This part closes the flank of a tunnel rig's carrier, from the rear leg to the nose. With y forward from the tail and z above the ground, it starts at y = 3,280 and ends against the nose plate at y = 7,500.

The boom deck's underside is at z = 1,715 and ends at y = 6,050. The nose deck's top is at z = 1,480. Cross webs reach the inner face at y = 3,290, 3,690, 4,410, 4,810 and 6,040. The belly is at z = 450.

The front wheel, 1,370 across, is centred at y = 6,770, z = 685 on a rigid axle, and must come off sideways. The crew needs a large opening between the webs at 4,810 and 6,040, for tanks and batteries, and a smaller one near y = 3,400 to 4,100. A hinged hatch closes the large one, with its free edge at y = 6,035 and its catch at z = 1,250. The small one gets a door on the left and a fixed panel on the right. Stones and splash are the main loads. We build 60 a year, for left and right.

The webs and decks carry the machine, so this is a skin: 6 mm S235, laser-cut flat, welded to them and painted. Mild steel is enough against stones and splash.

The large opening runs from y = 4,900 to 6,005 and from the belly to z = 1,600, so heavy units slide in over the floor without a sill. The small one is 595 × 875 with corners of radius 30.

The wheel arch peaks at z = 1,410, 40 above the tyre, and leaves about 10 at its sides, so the wheel can be drawn straight out.

Four M6 threads round the small opening take the panel on the right; on the left, the front two hold the door's magnets. An M6 and an M8 thread beside the large opening take the hatch's magnet and latch. All holes go through, so one blank serves both flanks. In front of the boom deck the top edge slopes down to the nose deck.

The part in build123d (millimetres):

```python
"""Side wall."""

import math
from build123d import *

BELLY_Z = 450
SKIN_T = 6
NOSE_Y = 7500
BULKHEADS = (3290, 4810, 6040)
DECK_Z = 1740
DECK_T = 25
NOSE_Z = 1480
DOOR_Y = 3380
DOOR_W = 700
DOOR_Z = (770, 1705)
HATCH_Y = (4900, 6005)
HATCH_TOP = 1600
HATCH_LAP = 30
HANDLE_Z = 1250
LATCH_GAP = 22
PANEL_BOLTS = [(y, z) for y in (DOOR_Y + 35, DOOR_Y + DOOR_W - 20) for z in (820, 1650)]
REAR_AXLE_Y = 2270
WHEELBASE = 4500
FRONT_AXLE_Y = REAR_AXLE_Y + WHEELBASE
LEAD_IN = 1
REAMED = (30, 40, 50, 60, 72, 80, 90)


def polar(r, degrees):
    return r * math.cos(math.radians(degrees)), r * math.sin(math.radians(degrees))


def sized(points, d, at=(0, 0)):
    return [(at[0] + u, at[1] + v, d) for u, v in points]


def rect(u0, u1, v0, v1, r=0):
    return [(u0 + r, v0 + r, r), (u1 - r, v0 + r, r), (u1 - r, v1 - r, r), (u0 + r, v1 - r, r)]


def outline(corners):
    """A face wrapped anticlockwise round sharp corners (u, v) and arcs (u, v of the centre, radius; negative if hollow)."""
    rounds = [(Vector(c[0], c[1]), c[2] if len(c) > 2 else 0) for c in corners]
    with BuildSketch() as face:
        if len(rounds) == 1:
            with Locations(rounds[0][0]):
                Circle(rounds[0][1])
        else:
            pairs = list(zip(rounds, rounds[1:] + rounds[:1]))
            normals = [math.degrees(math.atan2((b - a).Y, (b - a).X) - math.acos((r - s) / (b - a).length)) for (a, r), (b, s) in pairs]
            with BuildLine():
                for k, ((a, r), (b, s)) in enumerate(pairs):
                    sweep = (normals[k] - normals[k - 1]) % (360 if r > 0 else -360)
                    if r:
                        ThreePointArc(*[a + polar(r, normals[k - 1] + sweep * f) for f in (0, 0.5, 1)])
                    Line(a + polar(r, normals[k]), b + polar(s, normals[k]))
            make_face()
    return face.sketch


def turned(profile, plane=Plane.XY):
    """A profile of (radius, height) revolved about the plane's normal."""
    with BuildPart() as part:
        with BuildSketch(Plane(plane.origin, plane.x_dir, -plane.y_dir)):
            add(outline(profile))
        revolve(axis=Axis(plane.origin, plane.z_dir))
    return part.part


def bore(plane, u, v, d, length):
    """The room of a reamed hole, with a lead-in at each mouth."""
    r, h = d / 2, length / 2
    profile = [(0, -h), (r + LEAD_IN, -h), (r, LEAD_IN - h), (r, h - LEAD_IN), (r + LEAD_IN, h), (0, h)]
    return turned(profile, Plane(plane.from_local_coords((u, v)), plane.x_dir, plane.z_dir))


def plate(plane, t, corners, holes=(), windows=()):
    """A flat piece, half of its thickness on each side of the plane."""
    with BuildPart() as part:
        with BuildSketch(plane):
            add(outline(corners))
            cut_outs = [*windows, *([(u, v, d / 2)] for u, v, d in holes if d not in REAMED)]
            if cut_outs:
                add([outline(c) for c in cut_outs], mode=Mode.SUBTRACT)
        extrude(amount=t / 2, both=True)
        for u, v, d in holes:
            if d in REAMED:
                add(bore(plane, u, v, d, t), mode=Mode.SUBTRACT)
    return part.part


def catch_holes(edge, way, z):
    """For the magnet under a door's free edge, and the latch beyond it."""
    return [(edge - way * HATCH_LAP / 2, z, 6), (edge + way * LATCH_GAP, z, 8)]


rear, y, top = BULKHEADS[0] - 10, FRONT_AXLE_Y, DECK_Z - DECK_T
corners = [(rear, BELLY_Z), (HATCH_Y[0], BELLY_Z), (HATCH_Y[0] + 30, HATCH_TOP - 30, -30), (HATCH_Y[1] - 30, HATCH_TOP - 30, -30), (HATCH_Y[1], BELLY_Z), (y - 715, BELLY_Z),
           (y - 60, 780, -630), (y + 60, 780, -630), (y + 695, 700), (NOSE_Y, 700), (NOSE_Y, NOSE_Z), (y - 200, NOSE_Z), (y - 560, top), (rear, top)]

result = plate(Plane.YZ, SKIN_T, corners, sized(PANEL_BOLTS, 6) + catch_holes(HATCH_Y[1] + HATCH_LAP, 1, HANDLE_Z), [rect(DOOR_Y + 60, DOOR_Y + DOOR_W - 45, DOOR_Z[0] + 30, DOOR_Z[1] - 30, 30)])
```
